The forks of our stacker are folded from 8 mm steel sheet into a channel that is open below: 180 mm wide, 64 high, with an inner bend radius of 16. On its own the section is too weak at the heel, where each fork takes 4.1 kN m from a load centred 600 mm out. Please design the stiffener for its side walls, two to a fork, 800 a year.

When the forks are down, a leg 120 mm wide stands in the middle of the channel and reaches to 4 mm below the top sheet. It must not be touched. The stiffener starts at the carriage plate, to which its end is welded, as the fork is. A cross bar is fitted in the fork from 915 mm on. On half of the pieces, sensor leads and a 6 mm wide guard lie along the top edge.

Plain flat bar is enough: 18 x 40 S355, sawn to 860 mm and welded inside each wall, flush with its lower edge.

The channel is 164 wide inside and the leg takes 120. With 18 mm on each side, 4 mm stays free each way. At 40 high the bar ends just where the sheet's bend begins, so it lies flat on the wall. The 16 mm above it is room for the leads.

Without ribs the walls' lower edge would see about 250 MPa at the heel. With them it is about 94, and the top sheet about 72. That matters more for fatigue than for yield.

The bar runs 260 mm past the load's centre, to where little bending is left, and stops 55 mm short of the cross bar.

CAD program (build123d, mm):

```python
"""Fork rib."""

from build123d import *

RIB = (18, 40, 860)


def span(middle, width):
    return middle - width / 2, middle + width / 2


def outline(*points, plane=Plane.XY):
    """A sketch through (u, v) or (u, v, corner radius)."""
    with BuildSketch(plane) as sketch:
        Polygon(*[p[:2] for p in points], align=None)
        for u, v, radius in (p for p in points if len(p) > 2):
            fillet(sketch.vertices().sort_by_distance((u, v, 0))[0], radius)
    return sketch.sketch


def rectangle(u, v, radius=0, plane=Plane.XY):
    """A sketch between two limits each way."""
    return outline(*[(a, b, radius) if radius else (a, b) for a, b in ((u[0], v[0]), (u[1], v[0]), (u[1], v[1]), (u[0], v[1]))], plane=plane)


with BuildPart() as rib:
    extrude(rectangle(span(0, RIB[0]), span(0, RIB[1])), RIB[2])

result = rib.part
```
